Drives the hollow fast shaft of a robot's forearm reducer, through which a torch cable passes in a tube.

- Shaft end: 54 mm outside, 41 bore, six M3 threads on a 48 mm circle.
- Tube through the middle: 40 mm outside. It turns at a different speed and must not be touched.
- Belt: HTD 5M, 9 mm wide, its middle 5.5 mm beyond the shaft's end.
- The motor's pulley has 20 teeth and must turn twice as fast. Its only rim is on the side away from the reducer.
- Torque up to 4 N m, at 2750 rpm.
- The pulley is fitted through a 72 mm opening, and its screws are driven from there.
- 300 a year.

Half the motor's speed means 40 teeth, which makes the pulley 62.5 mm across the teeth. A 41 mm bore leaves 0.5 mm round the tube.

So thick a shaft leaves no room for a keyed hub. Instead a recess, 54 mm wide and 2.5 deep, centres the pulley on the shaft's outside, and six M3 screws clamp it. At 4 N m they share only 4/0.024 = 167 N, which friction carries easily. Their heads stand on the face toward the opening.

The belt needs holding on one side here, as the motor's pulley holds the other. I put a single 66 mm rim on the reducer's side, which still passes the 72 mm opening.

It is turned from 6061-T6, the tooth gaps are cut on the mill, and the screw holes are drilled. The teeth are 10 mm wide for the 9 mm belt.

The tooth gaps are slots, 3.2 mm wide. A 5M belt's teeth widen to about 3.8 mm at their roots, so sharp corners at the tips would cut into the belt. I rounded them to 0.4 mm, which opens each gap to 4 mm at its mouth.

CAD program (build123d, mm):

```python
"""Roll pulley."""

import math
from typing import NamedTuple
from build123d import *

LEAD_IN = 0.6
PITCH = {3: 0.5, 4: 0.7, 5: 0.8, 6: 1, 8: 1.25, 10: 1.5, 12: 1.5, 14: 2, 16: 1.5, 25: 1.5, 32: 1.5}
CLEAR = {3: 3.4, 4: 4.5, 5: 5.5, 6: 6.6, 8: 9, 10: 11, 14: 15.5}
TUBE_D = 40


class Wave(NamedTuple):
    """A strain wave reducer. Heights count from the outer face of its flange."""
    flange_d: float
    flange: float
    body_d: float
    ring_d: float
    length: float
    circle: float
    screw: int
    count: int
    ring_circle: float
    ring_screw: int
    ring_count: int
    shaft_ds: tuple       # of the fast shaft, at the flange's end and at the ring's
    bore: float
    shaft: tuple


SHAFT_KEYS = {8: (3, 1.2), 14: (5, 2), 19: (6, 2.5)}      # DIN 6885: a key's width, and how far it stands proud of that shaft
KEY_PLAY = 0.06                           # where set screws lock a hub, its keyway is the free fit of DIN 6885, D10
INPUT_D, INPUT_SCREWS, INPUT_CIRCLE = 54, 6, 48           # a hollow fast shaft takes its pulley on a pilot, with M3 screws in its end
ROLL_WAVE = Wave(110, 12, 90, 85, 46, 102, 4, 12, 77, 4, 8, (46, INPUT_D), TUBE_D + 1, (2, 70.5))
BELT_PITCH = 5
PITCH_LINE = 0.57
PULLEY_FACE, PULLEY_RIM, GROOVE_D, GROOVE_DEPTH = 10, 1.5, 3.2, 2.2
TIP_R = 0.4                               # rounds the tips of the teeth, which would cut into the belt
ROLL_TEETH = 40


def polar(r, angle, at=(0, 0)):
    return (at[0] + r * math.cos(math.radians(angle)), at[1] + r * math.sin(math.radians(angle)))


def ring_of(count, d, at=(0, 0), start=0):
    return [polar(d / 2, start + 360 * k / count, at) for k in range(count)]


def disc(d, at=(0, 0)):
    return Face(Wire.make_circle(d / 2, Plane(origin=(*at, 0))))


def wrap(circles, grow=0):
    """The outline of a band laid anticlockwise round circles (u, v, r); a negative r is a hollow corner."""
    circles = [(Vector(u, v), r + grow) for u, v, r in circles]
    normals = [math.degrees(math.atan2((b - a).Y, (b - a).X) - math.acos((ra - rb) / (b - a).length))
               for (a, ra), (b, rb) in zip(circles, circles[1:] + circles[:1])]
    edges = []
    for k, (centre, r) in enumerate(circles):
        came, goes = normals[k - 1], normals[k]
        sweep = (goes - came) % 360 if r > 0 else -((came - goes) % 360)
        if r:
            edges.append(Edge.make_three_point_arc(*(centre + polar(r, came + sweep * t) for t in (0, 0.5, 1))))
        ahead, r_ahead = circles[(k + 1) % len(circles)]
        edges.append(Edge.make_line(centre + polar(r, goes), ahead + polar(r_ahead, goes)))
    return Face(Wire(edges))


def shape(corners):
    """A polygon, anticlockwise, through corners (u, v) or (u, v, radius)."""
    circles = []
    for k, corner in enumerate(corners):
        before, here, after = (Vector(corners[i % len(corners)][:2]) for i in (k - 1, k, k + 1))
        a, b, r = (before - here).normalized(), (after - here).normalized(), sum(corner[2:])
        centre = here + (a + b).normalized() * (r / math.sin(math.radians(a.get_angle(b)) / 2))
        circles.append((centre.X, centre.Y, r if b.cross(a).Z > 0 else -r))
    return wrap(circles)


def rect(u0, u1, v0, v1, r=0):
    return shape([(u0, v0, r), (u1, v0, r), (u1, v1, r), (u0, v1, r)])


def slot(a, b, wide):
    return wrap([(*a, wide / 2), (*b, wide / 2)])


SKETCH = {"X": Plane.YZ, "Y": Plane.XZ, "Z": Plane.XY}
AXIS = {"X": Vector(1, 0, 0), "Y": Vector(0, 1, 0), "Z": Vector(0, 0, 1)}
CUT = Mode.SUBTRACT


def sign(side):
    return 1 if side[0] == "+" else -1


def point(axis, level, at=(0, 0)):
    return SKETCH[axis].from_local_coords(at) + AXIS[axis] * level


def seat(side, level, at=(0, 0), turn=0):
    """A place on a face: z points out of that side."""
    plane = Plane(point(side[1], level, at), x_dir=SKETCH[side[1]].x_dir, z_dir=AXIS[side[1]] * sign(side))
    return plane.location * Rot(0, 0, turn)


def prism(outline, axis, start, end, mode=Mode.ADD):
    """Extrudes a sketch between two levels."""
    sketch = Pos(AXIS[axis] * min(start, end)) * (SKETCH[axis] * outline)
    extrude(sketch, abs(end - start), dir=AXIS[axis], mode=mode)


def turned(profile, axis="Z", at=(0, 0), mode=Mode.ADD):
    """Revolves a profile of (radius, level) or (radius, level, corner radius)."""
    revolve(seat("+" + axis, 0, at) * (Plane.XZ * shape(profile)), Axis(point(axis, 0, at), AXIS[axis]), mode=mode)


class Bore(NamedTuple):
    """A round pocket whose floor lies at that level. cored: the hole that is there before; lead: the level of its chamfered mouth;
    in_line: it is finished from the other side, together with the seat that it lines up with."""
    name: str
    side: str
    level: float
    d: float
    depth: float
    at: tuple = (0, 0)
    cored: float = 0
    lead: float = None
    in_line: bool = False


class Holes(NamedTuple):
    """Holes that start at that level: "drill", "ream", "tap" (blind), "tap through" or "counterbore".
    point: the angle of the drill's cone, where that is their floor."""
    name: str
    side: str
    level: float
    spots: list
    d: float
    depth: float
    kind: str = "drill"
    frame: Location = Location()
    point: float = 180

    def places(self, grip=0):
        """Where screws sit that clamp a piece of that thickness on these holes."""
        return [self.frame * seat(self.side, self.level + sign(self.side) * grip, spot) for spot in self.spots]


class Port(NamedTuple):
    """A hole square through a slanted wall, drilled or tapped."""
    mouth: Plane
    d: float
    depth: float
    tapped: bool = False


def hole_profile(holes):
    r, deep, cone = holes.d / 2, holes.depth, math.tan(math.radians(20))
    if holes.kind != "tap":
        return [(0, -deep - r * math.tan(math.radians(90 - holes.point / 2))), (r, -deep), (r, 0), (0, 0)]
    core, drilled = r - PITCH[holes.d] / 2, deep + 2 * PITCH[holes.d]
    return [(0, -drilled - core * cone), (core, -drilled), (core, -deep), (r, -deep), (r, 0), (0, 0)]


def machine(*features):
    """Cuts milled and drilled features into the piece that is being built."""
    for f in features:
        if isinstance(f, Port):
            add(f.mouth * Pos(0, 0, -f.depth) * Solid.make_cylinder(f.d / 2, f.depth + 2), mode=CUT)
            continue
        out = sign(f.side)
        if isinstance(f, Holes):
            tool = Solid.revolve(Plane.XZ * shape(hole_profile(f)), 360, Axis.Z)
            add([place * tool for place in f.places()], mode=CUT)
        elif isinstance(f, Bore):
            prism(disc(f.d, f.at), f.side[1], f.level, f.level + out * f.depth, CUT)
            if f.lead is not None:
                cone = Solid.make_cone(f.d / 2 - LEAD_IN, f.d / 2 + LEAD_IN, 2 * LEAD_IN)
                add(seat(f.side, f.lead - out * 2 * LEAD_IN, f.at) * cone, mode=CUT)
        else:
            prism(f.outline, f.side[1], f.level, f.level + out * (f.depth + 1), CUT)


def keyway_r(shaft_d):
    return shaft_d / 2 + SHAFT_KEYS[shaft_d][1] + 0.3


def keyway(shaft_d, play=0):
    """DIN 6885"""
    half = (SHAFT_KEYS[shaft_d][0] + play) / 2
    return rect(0, keyway_r(shaft_d), -half, half)


class Pulley(NamedTuple):
    """An HTD 5M pulley. Heights count from the middle of its teeth; rim, hub and recess (each a diameter and a length) lie below.
    On a solid shaft it has a key, on a hollow one it is centred by its recess and bolted."""
    teeth: int
    bore: float
    hub: tuple = (0, 0)
    recess: tuple = (0, 0)
    set_screw: int = 0

    @property
    def r(self):
        return round(self.teeth * BELT_PITCH / 2 / math.pi - PITCH_LINE, 2)

    @property
    def keyed(self):
        return self.bore in SHAFT_KEYS

    @property
    def key_play(self):
        return KEY_PLAY if self.set_screw else 0

    @property
    def end(self):
        return -PULLEY_FACE / 2 - PULLEY_RIM - self.hub[1]

    @property
    def floor(self):
        return self.end + self.recess[1]

    @property
    def profile(self):
        top, under, rim_r, bore = PULLEY_FACE / 2, -PULLEY_FACE / 2 - PULLEY_RIM, round(self.r + 2), self.bore / 2
        hub_r, recess_r = self.hub[0] / 2, self.recess[0] / 2
        hub = [(hub_r, self.end), (hub_r, under)] if hub_r else []
        recess = [(recess_r + 0.4, self.end), (recess_r, self.end + 0.4), (recess_r, self.floor)] if recess_r else []
        return (hub + [(rim_r, under), (rim_r, -top), (self.r, -top), (self.r, top)],
                recess + [(bore + 0.4, self.floor), (bore, self.floor + 0.4), (bore, top - 0.4), (bore + 0.4, top)])

    @property
    def holes(self):
        """Bolt holes, or two set screws in the hub: one on the key, one square to it."""
        if not self.keyed:
            return [Holes("bolt holes", "+Z", PULLEY_FACE / 2, ring_of(INPUT_SCREWS, INPUT_CIRCLE), CLEAR[3], PULLEY_FACE / 2 - self.floor)]
        return [Holes("set screw", side, self.hub[0] / 2, [(0, self.end + self.hub[1] / 2)], self.set_screw, (self.hub[0] - self.bore) / 2 + 1,
                      "tap through") for side in ("+X", "+Y") if self.set_screw]


ROLL_PULLEY = Pulley(ROLL_TEETH, ROLL_WAVE.bore, (60, 1.5), (INPUT_D, 2.5))
p = ROLL_PULLEY

outside, inside = p.profile
groove = slot((p.r - GROOVE_DEPTH + GROOVE_D / 2, 0), (p.r + GROOVE_D, 0), GROOVE_D)
with BuildPart() as wheel:
    turned(outside + inside[::-1])
    extrude([Pos(0, 0, -PULLEY_FACE / 2) * Rot(0, 0, 360 * k / p.teeth) * groove for k in range(p.teeth)], PULLEY_FACE, dir=(0, 0, 1), mode=CUT)
    tips = [edge for edge in wheel.edges().filter_by(Axis.Z) if abs(math.hypot(edge.center().X, edge.center().Y) - p.r) < 0.01]
    fillet(tips, TIP_R)
    if p.keyed:
        prism(keyway(p.bore, p.key_play), "Z", p.end, PULLEY_FACE / 2, CUT)
    machine(*p.holes)

result = wheel.part
```
